The inner rings of a slider's thrust bearings must be clamped against a shoulder on the ball screw, and stay clamped. The screw turns at 2,400 rpm, reverses all day and now and then takes an 800 N knock. Please design the piece that does it.

Count from the outer face of the bearings. The screw has an M6 x 0.75 thread there. The inner ring is 8.9 across and the outer ring, which stands still, begins at 9.0. A fixed retainer plate, 2.5 thick with a 13 mm bore, lies on the same face. A coupling hub begins at 8 mm.

The housing is closed round it, but a 3 mm hole from below lets in a small key 5.25 from the face. A socket can reach it from behind before the hub is fitted. 10,000 a year.

Only the inner ring may be touched, so a nose 8.4 across presses on it and stays clear of the outer ring. The nose is 3 long. It passes through the retainer's bore and leaves 0.5 between the plate and the hexagon. The whole nut is 7.5 long, 0.5 short of the hub.

The hexagon is 13 across flats for a common socket, with its corners turned down to 14.5. Nose and thread are cut in one chucking from hexagon bar, so the pressing face is square to the thread and does not tilt the bearings. Free-cutting steel suits that work; the finish is black.

Reversing would loosen a plain nut. An M2.5 set screw through one flat, 5.25 from the face, lines up with the hole below. The cross hole has room under the screw for a small brass slug, so the fine thread is gripped without damage.

The model, in CadQuery:

```python
"""Lock nut."""

import math

import cadquery as cq

FIXED_BORE = 6
LOCK_D = 14.5
LOCK_L = 7.5
LOCK_FLATS = 13
LOCK_NOSE_D = 8.4
LOCK_NOSE_L = 3
LOCK_SET_PLACE = (0, LOCK_FLATS / 2, (LOCK_L + LOCK_NOSE_L) / 2)

nut = (
    cq.Workplane("XY")
    .workplane(offset=LOCK_NOSE_L)
    .polygon(6, LOCK_FLATS / math.cos(math.pi / 6))
    .extrude(LOCK_L - LOCK_NOSE_L)
    .intersect(cq.Workplane("XY").circle(LOCK_D / 2).extrude(LOCK_L))
    .union(cq.Workplane("XY").circle(LOCK_NOSE_D / 2).extrude(LOCK_NOSE_L))
    .cut(cq.Workplane("XY").circle(FIXED_BORE / 2).extrude(LOCK_L))
)

set_hole = (
    cq.Workplane("XZ", origin=LOCK_SET_PLACE)
    .circle(2.5 / 2)
    .extrude(LOCK_FLATS / 2)
)

result = nut.cut(set_hole)
```
